Each drive wheel needs a hub that joins a soft tyre to a gearmotor in very little width. Take the gearbox's outer face as zero on the shaft's axis, outward positive, in mm.

The gearbox is 12 x 10 with corners of radius 1, and runs inward to -9.1. A bush 4 in diameter stands out to 1. The shaft is 3 in diameter, 2.5 over its flat, and ends at 3.7. Motor clamps reach out to -6.6, within 7.3 of the axis, and a housing wall stands at -8.5. The robot's size gauge passes at 4.3.

The tyre has a bore of 16 and a width of 9.1, and is stretched on. Once trued to 21 diameter it must stay on, so the wheel has to come off the shaft whole. Torque peaks at 0.027 N m. We make 400 a year.

A 9.1 mm tyre doesn't fit between the gearbox's face and the gauge, so the hub is a cup that reaches back over the gearbox. I turn it from 6061-T6, with the seat, cup and shaft bore in one chucking, so that they run true together.

The cup is 15.4 mm in bore and 7.9 mm deep. The gearbox's corners lie 7.4 mm from the axis, which leaves 0.3 mm. The tyre's seat is 17 mm, over a wall of 0.8 mm, and a 4.6 mm relief clears the bush.

The 3 mm bore ends at a shoulder 0.4 mm thick, which stops on the shaft's end. That sets the outer face at 4.1, inside the gauge.

An M1.6 set screw bears on the flat. Its axis is 10.2 mm from the mouth, 0.4 mm beyond the tyre's edge. A 17.4 mm land there holds the rubber off the key, so the wheel comes off whole.

The part in OpenSCAD (millimetres):

```openscad
// Hub. A cup that reaches over the gearbox; its mouth is on z = 0.

$fn = 96;
eps = 0.01;

TYRE_W = 9.1;
HUB_W = 11.6;
RIM_D = 17.8;
RIM_W = 0.7;
RIM_R = 0.3;
SEAT_D = 17;
LAND_D = 17.4;  // between tyre and outer rim: keeps the tyre off the set screw's key
CUP_D = 15.4;  // clears the gearbox's corners
CUP_DEPTH = 7.9;
CUP_R = 0.2;
RELIEF_D = 4.6;  // clears the gearbox's bush
RELIEF_DEPTH = 8.7;
STOP_D = 2.5;  // the reamed bore ends at this shoulder, which stops on the shaft's end
STOP_T = 0.4;
HUB_CHAMFER = 0.15;
SET_SCREW_AT = 10.2;
SHAFT_D = 3;
M16 = 1.6;

rim = RIM_D / 2;
seat = SEAT_D / 2;
land = LAND_D / 2;
cup = CUP_D / 2;
bore = SHAFT_D / 2;
c = HUB_CHAMFER;
seat_end = RIM_W + TYRE_W;
stop_z = HUB_W - STOP_T;

// points of an arc about (x, y), from angle a to angle b
function arc(x, y, r, a, b, n = 24) =
    [for (i = [0 : n]) let (t = a + (b - a) * i / n) [x + r * cos(t), y + r * sin(t)]];

module section() {
    polygon(concat(
        [[cup + c, 0]],
        arc(rim - RIM_R, RIM_R, RIM_R, -90, 0),
        [[rim, RIM_W], [seat, RIM_W], [seat, seat_end], [land, seat_end],
         [land, HUB_W - RIM_W], [rim, HUB_W - RIM_W]],
        arc(rim - RIM_R, HUB_W - RIM_R, RIM_R, 0, 90),
        [[STOP_D / 2, HUB_W], [STOP_D / 2, stop_z], [bore, stop_z],
         [bore, RELIEF_DEPTH + c], [bore + c, RELIEF_DEPTH],
         [RELIEF_D / 2, RELIEF_DEPTH], [RELIEF_D / 2, CUP_DEPTH]],
        arc(cup - CUP_R, CUP_DEPTH - CUP_R, CUP_R, 90, 0),
        [[cup, c]]
    ));
}

module hub() {
    difference() {
        rotate_extrude() section();
        translate([0, 0, SET_SCREW_AT])
            rotate([0, 90, 0])
                cylinder(d = M16, h = rim + eps);  // tapped M1.6
    }
}

hub();
```
